Two of these rods keep an air cylinder's tool plate straight, so the yearly need is 8,000. Zero is the rod's front end, seated 2 mm deep in a 16 mm bore in the plate; an M6 screw enters it by 12.5 mm.

The rod slides in two oil-soaked bronze bushes, sized 16.032 to 16.050 mm. With the plate back they cover 4 to 20 mm and 37 to 62 mm of the rod. With it out they cover 29 to 45 mm and 62 to 87 mm, and both must still be filled. The space behind is free.

Play must stay under 0.11 mm at room temperature, or the plate turns too far. Each rod's share of the worst load is 30 N, acting across it 60 mm in front of its end. Speed reaches 0.8 m/s. The cost should stay close to that of the raw bar.

Cost points to bar that is already finished: hardened, ground and chromed shaft steel, 16 mm f7. Against these bushes it gives 0.048 to 0.084 mm of play, so the running face is left as bought. The rod is only sawn, faced, chamfered and tapped.

It is 88 mm long. The inner bush ends at 87 mm with the plate out, and the 0.8 mm chamfer that leads the rod into the bushes begins at 87.2 mm, so the bush stays filled. The front edge is broken by only 0.3 mm, which keeps a wide face against the plate.

The M6 thread is 15 mm deep, 2.5 mm more than the screw uses.

Bending is small. At the middle of the front bush, with the plate out, it is 30 x 97 = 2,900 N mm. Over a section modulus of 402 mm³ that gives 7 N/mm².

The model, in build123d:

```python
"""Guide rod."""

import math
from build123d import *

M6 = {"d": 6, "pitch": 1, "core": 5.1, "mouth": 6.6}
DRILL_POINT = 140
EDGE_BREAK = 0.3
GUIDE_D = 16
GUIDE_UNDER = 0.025  # chromed bar as sold, the middle of f7
GUIDE_L, GUIDE_CHAMFER = 88, 0.8  # with the plate back, 13 of the length stands out behind the cylinder's body
YOKE_THREAD, YOKE_DRILL = 15, 17.5
DOWNWARD = (Align.CENTER, Align.CENTER, Align.MAX)


def point_length(d):
    return d / 2 / math.tan(math.radians(DRILL_POINT / 2))


def flat_hole(d, depth, lead=0):
    """A flat-bottomed hole, with a 45 degree lead-in."""
    Cylinder(d / 2, depth, align=DOWNWARD, mode=Mode.SUBTRACT)
    if lead:
        Cone(d / 2, d / 2 + lead, lead, align=DOWNWARD, mode=Mode.SUBTRACT)


def drilled_hole(d, depth):
    flat_hole(d, depth)
    with Locations((0, 0, -depth)):
        Cone(0, d / 2, point_length(d), align=DOWNWARD, mode=Mode.SUBTRACT)


def thread(size, depth):
    flat_hole(size["d"], depth, (size["mouth"] - size["d"]) / 2)


def tapped_hole(size, thread_depth, drill_depth):
    drilled_hole(size["core"], drill_depth)
    thread(size, thread_depth)


with BuildPart() as rod:
    Cylinder((GUIDE_D - GUIDE_UNDER) / 2, GUIDE_L, align=DOWNWARD)
    chamfer(rod.edges().filter_by(GeomType.CIRCLE).sort_by(Axis.Z)[0], GUIDE_CHAMFER)
    chamfer(rod.edges().filter_by(GeomType.CIRCLE).sort_by(Axis.Z)[-1], EDGE_BREAK)
    tapped_hole(M6, YOKE_THREAD, YOKE_DRILL)

result = rod.part
```
